Beside the patient's thigh, a quilted pad lines a leg cradle, and this soft piece extends the pad's edge on the side away from the machine and gives the ward's own hook-taped straps something to grip. Measured along the thigh from the pad's hip end, it is sewn to the pad from 0 to 138 mm and may run on to 200 mm, and it may stand out up to 70 mm; its free edges will be bound with folded tape that adds 7 mm. It touches skin, is pulled only by hand, goes through the hospital laundry with the pad, and is needed 150 times a year.

Straps must hold anywhere on the surface, so I cut the piece from loop-faced cloth, which needs no separate patches of tape. A template and hand cutting are enough at this volume.

The cloth is 4 mm thick, 181 mm long and 51 mm wide. With the 1 mm margin at the seam and 7 mm of binding on the outer edge it stands out 59 mm from the pad, inside the space allowed. The inner edge is straight. Along its first 138 mm it has a narrow 1 mm margin that meets the pad at the seam. The remaining 43 mm runs on free toward the knee.

Both outer corners are rounded to 23 mm. Folded tape follows such a curve without puckering, and neither corner presses on the skin or curls in the wash. The inner corner at the knee end is free too. Left square, it would pucker the tape and could press on the skin, so it is rounded to 23 mm as well, and the tape can run on round it and back along the free inner edge to the pad. The cradle's rail lies 5 mm from that edge, so I ask the tape's designer to lap the tape further over the cloth there, so that it adds 4 mm instead of 7.

CAD program (CadQuery, mm):

```python
"""Thigh flap.

y runs along the thigh from the knee's axis toward the foot, so the pad's hip end lies at y = -288. x runs outward from the flap's inner edge.
"""

import cadquery as cq

PAD_T = 4
BINDING_W = 7
BINDING_T = 5
THIGH_PAD = (-288, 138)
THIGH_FLAP, THIGH_FLAP_W, THIGH_FLAP_R = (-295, -100), 58, 30


def flap_outline(inset):
    width = THIGH_FLAP_W - inset
    length = THIGH_FLAP[1] - THIGH_FLAP[0] - 2 * inset
    return (
        cq.Sketch()
        .push([(width / 2, sum(THIGH_FLAP) / 2)])
        .rect(width, length)
        .reset()
        .vertices(">X or >Y")
        .fillet(THIGH_FLAP_R - inset)  # all but the inner corner at the hip end, which is sewn to the pad
    )


flap = cq.Workplane("XY").placeSketch(flap_outline(BINDING_W)).extrude(PAD_T / 2, both=True)

# the edge that is sewn to the pad, between its bindings
sewn_edge = (
    cq.Workplane("XY")
    .box(BINDING_T - PAD_T, THIGH_PAD[1], PAD_T, centered=(False, False, True))
    .translate((PAD_T - BINDING_T, THIGH_PAD[0], 0))
)

result = flap.union(sewn_edge)
```
